A rotary encoder measures travel on a rail trolley. It must turn with one wheel, outside the rim, and this part joins the two. Ten a year.

Datum: the outer face of the wheel's web, on the axle line; distances run outward.

- Wheel: nylon, with a 35 mm bore. The axle screw's head inside ends 6 mm below the datum.
- Six M6 screws on a 58 mm circle clamp the wheel to its hub. This part may sit under their heads, and must then spread their pressure.
- The wheel's recess is 96 mm across and 54 mm deep.
- Encoder: its 10 mm hollow shaft begins at 74 mm and has room for a shaft as far as 104 mm. Its clamp ring is 20 mm across. It tolerates 0.5 mm of radial movement.
- A knock of 1,000 N may strike the encoder sideways, 120 mm out.
- Water and dust.

True running and the knock govern this part. I turn it in one piece from heat-treated 42CrMo4 bar and zinc plate it.

A 78 mm flange, 4 mm thick, goes under the six wheel screws and presses the nylon over a wide band. A 5 mm pilot centres it in the wheel's bore and stops 1 mm short of the axle screw. From the flange a 20 mm shank leads toward the recess's mouth, with an 8 mm fillet at its root. It steps at 49 mm to a 14 mm neck, then at 71 mm to a pin 9.98 mm across and 28 mm long, which enters the encoder's shaft.

The pin's root is the weakest section. The knock acts 49 mm beyond it: 1,000 × 49 / 98 mm³ = 500 MPa, under the 650 MPa yield of this bar.

Pin, shank and flange are turned in one chucking with the tailstock, so they share an axis. The pilot follows, with the shank in a collet.

The part in CadQuery (millimetres):

```python
"""Odometer stub."""

import cadquery as cq

CLEAR = {3: 3.4, 4: 4.5, 5: 5.5, 6: 6.6, 8: 9}
HUB_D = 78
HUB_SPIGOT_D = 35
RING_T = 4
WHEEL_BOLTS, WHEEL_PCD = 6, 58
STUB_D, STUB_L, STUB_NECK_D, STUB_NECK_L, STUB_PIN_D, STUB_PIN_L = 20, 71, 14, 22, 10, 28
STUB_PILOT_L, STUB_ROOT_R = 5, 8

STUB_PILOT_R = HUB_SPIGOT_D / 2 - 0.03
STUB_PIN_R = STUB_PIN_D / 2 - 0.01
STUB_SHOULDER = STUB_L - STUB_NECK_L
STUB_END = STUB_L + STUB_PIN_L

stub = (
    cq.Workplane("XZ")
    # pilot
    .moveTo(0, -STUB_PILOT_L)
    .lineTo(STUB_PILOT_R - 0.5, -STUB_PILOT_L)
    .lineTo(STUB_PILOT_R, -STUB_PILOT_L + 0.5)
    .lineTo(STUB_PILOT_R, -0.5)
    .tangentArcPoint((STUB_PILOT_R + 0.5, 0), relative=False)
    # ring
    .lineTo(HUB_D / 2 - 0.5, 0)
    .lineTo(HUB_D / 2, 0.5)
    .lineTo(HUB_D / 2, RING_T - 0.5)
    .lineTo(HUB_D / 2 - 0.5, RING_T)
    .lineTo(STUB_D / 2 + STUB_ROOT_R, RING_T)
    .tangentArcPoint((STUB_D / 2, RING_T + STUB_ROOT_R), relative=False)
    # shaft
    .lineTo(STUB_D / 2, STUB_SHOULDER - 1)
    .lineTo(STUB_D / 2 - 1, STUB_SHOULDER)
    .lineTo(STUB_NECK_D / 2 + 1.5, STUB_SHOULDER)
    .tangentArcPoint((STUB_NECK_D / 2, STUB_SHOULDER + 1.5), relative=False)
    # neck
    .lineTo(STUB_NECK_D / 2, STUB_L - 0.5)
    .lineTo(STUB_NECK_D / 2 - 0.5, STUB_L)
    .lineTo(STUB_PIN_R + 1, STUB_L)
    .tangentArcPoint((STUB_PIN_R, STUB_L + 1), relative=False)
    # pin
    .lineTo(STUB_PIN_R, STUB_END - 0.5)
    .lineTo(STUB_PIN_R - 0.5, STUB_END)
    .lineTo(0, STUB_END)
    .close()
    .revolve(360, (0, 0, 0), (0, 1, 0))
)

stub_holes = (
    cq.Workplane("XY", origin=(0, 0, -1))
    .polarArray(WHEEL_PCD / 2, 30, 360, WHEEL_BOLTS)
    .circle(CLEAR[6] / 2)
    .extrude(RING_T + 2)
)

result = stub.cut(stub_holes)
```
